- Takes a burner's oil gun through its gas chamber and keeps the gas away from it.
- Datum: the outer face of the burner's front plate, which has a 44 mm hole for the gun.
- The chamber lies on that face. Its steel lid spans 190 to 210 mm from it, and gas inside is at 2 bar.
- Four gas pipes, 33.7 mm across, open into the chamber on a 170 mm circle round the gun. Gas must flow freely to them.
- The gun is 42 mm in diameter and weighs 16 kg. It has an M48 × 2 male thread, 30 mm long, under a 90 mm shoulder. For its tip to lie right in the flame, the shoulder must seat 220 mm from the datum.
- The gun is unscrewed for cleaning.
- Two burners per boiler: 24 a year.

One thick tube does three jobs: it seals the gas chamber's middle, guides the gun and holds its thread. It is turned from pressure vessel steel, which welds well to the plate and the lid.

The length of 220 mm puts the gun's shoulder where its tip needs it. It also leaves 10 mm standing out of the lid for a weld.

The thread sets the wall, not the gas, which causes only 0.2 × 40 / 18 = 0.4 MPa. With 80 mm outside there are 16 mm of steel round the M48 thread, and the end face gives the shoulder a broad seat. To the gas pipes 28 mm stays free.

The bore is 44 mm, in line with the plate's hole, so the gun has 1 mm all round. The thread is 36 mm deep for a 30 mm male one, so the shoulder seats first. Behind it a relief, 5 mm wide and 49 mm across, lets the threading tool run out.

The part in CadQuery (millimetres):

```python
"""Gun guide. Leads through the gas chamber; the oil gun screws into its end, M48 x 2."""

import cadquery as cq

UNDERCUT = (5, 0.5)
MANIFOLD_H = 220
GUN_GUIDE = (80, 18)
GUN_THREAD = 48
GUN_SEAT = 36

r, seat, (width, depth) = GUN_GUIDE[0] / 2, MANIFOLD_H - GUN_SEAT, UNDERCUT
bore, thread = r - GUN_GUIDE[1], GUN_THREAD / 2

result = (
    cq.Workplane("XZ")
    .polyline([
        (bore, 0),
        (r, 0),
        (r, MANIFOLD_H),
        (thread, MANIFOLD_H),
        (thread, seat),
        (thread + depth, seat),
        (thread + depth, seat - width),
        (bore, seat - width),
    ])
    .close()
    .revolve(360, (0, 0, 0), (0, 1, 0))
)
```
